One small gear motor both closes and opens the fingers of a robot's hand through a loop of 0.8 mm steel cord, and this drum on its shaft winds one end of the loop while it pays out the other. The motor gives 0.4 N m, 0.6 at its peak; the knuckles need at least 0.75 N m and turn 75° on a sheave where the cord runs at 8 mm radius, in a plane 7 mm from the motor's face. From that face the 4 mm shaft has a flat 0.5 mm deep from 5 to 18 mm, the palm's wall ends at 4 mm and a bearing plate begins at 19; the cord has a 3 mm ball at one end and another at its middle, which sits in the sheave's rim; its other end is plain and must be drawn taut in the hand, nothing may reach more than 7.5 mm from the axis, and right and left hands take the same piece, two a year.

The cord's radius on the drum sets the force. A 7 mm core puts the cord at 3.9 mm, so the ratio is 8 / 3.9 = 2.05 and the knuckles get 0.78 N m after losses. A smaller core would bend the cord harder and thin the 1.5 mm wall round the shaft. The peak pull is 0.6 / 0.0039 = 154 N.

The core is 5.2 mm wide, centred within 0.1 mm on the sheave's plane. Beside it a 12 mm hub holds the M3 set screw and both cord ends, which pass through 1.2 mm holes just outside the core. The end ball rests on the hub's end face; the plain end is pulled taut and clamped under an M2 screw. The middle ball cannot pass a 1.2 mm hole, so it is swaged on only after the cord has been threaded through the drum from the end face. The hub ends at 16 mm, so the ball just fits below the bearing plate.

There are two screw holes, placed symmetrically, so one drum serves either hand. Brass turns and drills cleanly at this size, and tumbling rounds the edges that the cord bends over.

The part in CadQuery (millimetres):

```python
"""Finger drum. Winds one end of the fingers' loop as it pays out the other; z = 0 is the motor's face.
Both ends pass through the hub: the closing one has a ball, the opening one is drawn taut and clamped under a screw"""

import math
import cadquery as cq

PITCH = {2: 0.4}
SHAFT_D = 4
PALM_WALL = 4
LOOP_D = 0.8
DRUM_D, LOW, DRUM_W = 7, PALM_WALL + 0.3, 5.2
HUB, TOP, SCREW_Z = 12, 16, 13
CORD_R, CORD_TURN, CLAMP_TURN = 4.2, 50, 100


def polar(radius, angle):
    return radius * math.cos(math.radians(angle)), radius * math.sin(math.radians(angle))


shoulder = LOW + DRUM_W
cord_spots = [polar(CORD_R, s * CORD_TURN) for s in (-1, 1)]
clamp_spots = [polar(CORD_R, s * CLAMP_TURN) for s in (-1, 1)]

drum = (
    cq.Workplane("XY", origin=(0, 0, LOW))
    .circle(DRUM_D / 2)
    .extrude(DRUM_W)
    .faces(">Z")
    .workplane()
    .circle(HUB / 2)
    .extrude(TOP - shoulder)
    .faces(">Z")
    .workplane()
    .hole(SHAFT_D)
)
drum = drum.faces(">Z").edges(cq.selectors.RadiusNthSelector(-1)).chamfer(0.3)
drum = drum.faces("<Z or >Z").edges(cq.selectors.RadiusNthSelector(0)).chamfer(0.2)

# Tapped holes at their major diameter; a blind one is drilled two pitches deeper.
screw = cq.Workplane("YZ", origin=(HUB / 2, 0, SCREW_Z)).circle(3 / 2).extrude(-(HUB / 2 - 1))
drum = drum.cut(screw)
drum = (
    drum.faces(">Z")
    .workplane(origin=(0, 0, TOP))
    .pushPoints(cord_spots)
    .hole(LOOP_D + 0.4, TOP - shoulder)
)
for diameter, depth in ((2, 4), (2 - PITCH[2], 4 + 2 * PITCH[2])):
    drum = (
        drum.faces(">Z")
        .workplane(origin=(0, 0, TOP))
        .pushPoints(clamp_spots)
        .hole(diameter, depth)
    )

result = drum
```
